Two legs, one on each flank, carry the moving contacts of a breaker pole on their pivot. Design the leg; one shape must serve both flanks.

Positions are (back, up) from the pivot, with the contacts closed. The pivot pin is 10 in diameter. Two 8 mm pins tie leg and contact carrier together: the drive links' pin at (16,151) and a tie pin at (18,90). A third, the fingers' pin at (48,114), runs behind the carrier from leg to leg. The fingers' pin is live at 690 V, and the others need 16 of creepage from it.

Between the carrier's flank and the arc chute's wall there is 6. A seal stands 11.5 behind the fingers' pin. The leg swings 11.6° forward, where a rubber buffer stands 10.2 in front of the links' pin.

In a short circuit I estimate 6 x (325 + 186) N = 3.1 kN on contacts and finger tails, so 1.5 kN a leg. Indoors; 12,000 a year.

The leg must be strong and also insulate, because it touches the live fingers' pin and the drive links' pin. Steel would join the two, so I use G10 glass-epoxy laminate, routed from sheet without a tool.

It is 5 thick, which leaves 1 in the 6 beside the arc chute. Even if the whole 1.5 kN came through one 8 mm hole, the pressure would be 1,500 / (8 x 5) = 38 MPa, which is modest for this laminate. Over the surface, the fingers' pin is 41 from the links' pin and 30 from the tie pin, against 16 asked.

The outline is three tapered arms that meet in a broad round of radius 20. The ends at the links' and fingers' pins have a radius of 10: one ends 0.2 short of the buffer, the other clears the seal by 1.5. The pivot end has a radius of 12. The inner corner between the two upper arms has a radius of 3, for a 6 mm cutter. Left sharp, at about 90°, it could not be routed.

All four holes are reamed in a jig, so that two legs line up on the same pressed-in pins.

The part in CadQuery (millimetres):

```python
"""Carrier leg. x points back and y up; the pivot lies at (170, 150), not at the origin."""

import math
import cadquery as cq


def polar(centre, radius, angle):
    return (centre[0] + radius * math.cos(math.radians(angle)), centre[1] + radius * math.sin(math.radians(angle)))


def heading(a, b):
    return math.degrees(math.atan2(b[1] - a[1], b[0] - a[0])) % 360


PARTING_Y = 170
CARRIER_PIVOT = (PARTING_Y, 150)
LEG_T = 5
CORNER_R = 3  # for a 6 mm cutter
FINGER_PIN, CARRIER_PIN, TIE_PIN = (218, 264), (186, 301), (188, 240)  # with the poles closed


def arm(a, radius_a, b, radius_b):
    """One arm of the leg: two rounds and the tangents between them, LEG_T thick."""
    way, flank = heading(a, b), math.degrees(math.acos((radius_a - radius_b) / math.dist(a, b)))
    near = [polar(a, radius_a, way + turn) for turn in (flank, 180, -flank)]
    far = [polar(b, radius_b, way + turn) for turn in (-flank, 0, flank)]
    return (
        cq.Workplane("XY")
        .moveTo(*near[0])
        .threePointArc(near[1], near[2])
        .lineTo(*far[0])
        .threePointArc(far[1], far[2])
        .close()
        .extrude(LEG_T / 2, both=True)
    )


leg = (
    arm(CARRIER_PIVOT, 12, (196, 245), 20)
    .union(arm((196, 245), 20, CARRIER_PIN, 10))
    .union(arm((196, 245), 20, FINGER_PIN, 10))
)
between_pins = ((CARRIER_PIN[0] + FINGER_PIN[0]) / 2, (CARRIER_PIN[1] + FINGER_PIN[1]) / 2, 0)
leg = leg.edges("|Z").edges(cq.NearestToPointSelector(between_pins)).fillet(CORNER_R)  # the inner corner between the two upper arms
leg = leg.faces(">Z").workplane(origin=(0, 0, 0)).pushPoints([CARRIER_PIVOT]).hole(10)
leg = leg.faces(">Z").workplane(origin=(0, 0, 0)).pushPoints([CARRIER_PIN, TIE_PIN, FINGER_PIN]).hole(8)

result = leg
```
